This part hangs a glass lifter on a crane. Two are fitted to each lifter, 600 a year, on different sides of the frame, and only one is in use at a time.

It stands on the flat face of a 38 mm square steel tube with a 3 mm wall, centred across the tube; take the middle of that face as datum. The hook of a 1 t hoist needs an opening 30 mm wide and 40 mm long, and should bear 50 mm above the face, since that height sets how the pane hangs. Stay within 90 mm of the face.

The hook pulls with 3.16 kN, up to 19° out of the part's own plane. A proof test doubles the load and must leave no permanent set. The hook swings freely and is changed over by hand many times a day. Indoor use.

A flat plate welded on edge is the simplest eye: laser-cut, with no tool to pay for. The slot runs from 10 to 50 mm above the tube, and the outline tapers from an 84 mm base to a crown of 24 mm radius, 62 mm high.

The crown above the slot is 12 mm deep and the plate 12 mm thick. As a simple beam over 40 mm it carries 3.16 kN x 40/4 = 31.6 N·m, about 115 MPa with its rounded edges. The proof test makes that 230 MPa. S235 would be at yield, so I use S355.

The tilted pull puts 1.03 kN sideways on the eye, 50 mm above the weld. Over the 84 x 12 mm base that bends it with only 26 MPa.

Both edges of the slot are milled to a 2 mm radius, so that the swinging hook bears on a rounded edge instead of a sharp laser-cut one.

CAD program (CadQuery, mm):

```python
"""Lifting eye. Y points away from the tube; the plate lies from Z = 0 to 12, so the middle of the tube's face is at (0, 0, 6)."""

import math
import cadquery as cq

EYE_BASE, EYE_HEIGHT, EYE_SHOULDER, EYE_SHOULDER_R, EYE_CROWN_R = 84, 62, 12, 20, 24
EYE_SLOT_W, EYE_SLOT_L, EYE_SLOT_AT = 30, 40, 30  # takes the hook or shackle of a 1 t hoist
EYE_THICK, EYE_EDGE_R = 12, 2

run, rise = EYE_BASE / 2, EYE_HEIGHT - EYE_CROWN_R - EYE_SHOULDER
flank = math.atan2(rise, run) + math.asin(EYE_CROWN_R / math.hypot(run, rise))
apex = EYE_SHOULDER + run * math.tan(flank)

eye = (
    cq.Workplane("XY")
    .polyline([(-run, 0), (run, 0), (run, EYE_SHOULDER), (0, apex), (-run, EYE_SHOULDER)])
    .close()
    .extrude(EYE_THICK)
    .edges("|Z")
    .filter(lambda e: abs(e.Center().y - EYE_SHOULDER) < 0.01)
    .fillet(EYE_SHOULDER_R)
    .edges("|Z and >Y")
    .fillet(EYE_CROWN_R)
)

slot = (
    cq.Workplane("XY")
    .center(0, EYE_SLOT_AT)
    .slot2D(EYE_SLOT_L, EYE_SLOT_W, 90)
    .extrude(EYE_THICK)
)

# both rims of the slot
rims = cq.selectors.BoxSelector(
    (-EYE_SLOT_W / 2 - 1, EYE_SLOT_AT - EYE_SLOT_L / 2 - 1, -1),
    (EYE_SLOT_W / 2 + 1, EYE_SLOT_AT + EYE_SLOT_L / 2 + 1, EYE_THICK + 1),
    boundingbox=True,
)
eye = eye.cut(slot).faces("|Z").edges(rims).fillet(EYE_EDGE_R)

result = eye
```
